Four equal uprights carry the upper half of a delivery robot. Design one upright for all four places; heights are in mm from its foot.

It stands on a deck and carries a head plate whose underside is at 597. An M5 screw enters on its axis through each plate, 10 to 12 deep. From the deck, two 6 mm dowels rise 6, each 9.2 from the axis on opposite sides, to stop it turning. At two corners the head plate has the same pair, reaching 8 down.

Depending on the corner, its faces take a door rail over the full height, a bin shelf at 281, a door motor near 29, a belt idler near 439 that must slide to tension the belt, and switches near 78 and 393. Those last heights are set on assembly. Whatever bolts to a face starts 10 from the axis.

A guest's 150 N push on the door may reach one upright at mid height. Dry, indoor; 8,000 a year.

Different parts bolt to different faces, and some must slide, so drilled holes would need several versions. A 20 × 20 slotted aluminium profile takes nuts at any height on all four faces. One sawn length of 597 mm then serves every corner.

With its four slots the section keeps about 7,200 mm⁴. A push of 150 N at mid height, with both ends free to tilt, gives 150 × 597/4 = 22.4 N m. That is about 31 MPa and 1.3 mm of bending, little for 6063-T6.

The core already has a 4.2 mm hole, which is tapped M5 for 15 mm at each end, so the plates need only one screw each. One screw would let the post turn. The slots' mouths are 6.2 mm wide and lie 8.4 to 10 mm from the axis, so the deck's two 6 mm dowels fit into them and keep the post square without further machining.

CAD program (build123d, mm):

```python
"""Post."""

from build123d import *

RING_Z = 241
ROD_THREAD = 15
POST = 20
POST_LIP = 1.6
HEAD_Z = 838
POST_L = HEAD_Z - RING_Z
PZ = (0, 0, 1)
NZ = (0, 0, -1)


def bores(places, way, d, depth):
    """Cuts round holes from the part in hand."""
    add([Solid.make_cylinder(d / 2, depth, Plane(at, z_dir=way)) for at in places], mode=Mode.SUBTRACT)


def post_section():
    face, lip = POST / 2, POST / 2 - POST_LIP
    half = [(face + 1, 3.1), (lip, 3.1), (lip, 5.6), (6.8, 5.6), (4, 2.8)]
    with BuildSketch() as section:
        RectangleRounded(POST, POST, 1)
        with PolarLocations(0, 4):
            Polygon(*half, *[(u, -v) for u, v in half[::-1]], align=None, mode=Mode.SUBTRACT)
        Circle(2.1, mode=Mode.SUBTRACT)
    return section.sketch


with BuildPart() as post:
    extrude(post_section(), POST_L)
    bores([(0, 0, 0)], PZ, 5, ROD_THREAD)
    bores([(0, 0, POST_L)], NZ, 5, ROD_THREAD)

result = post.part
```
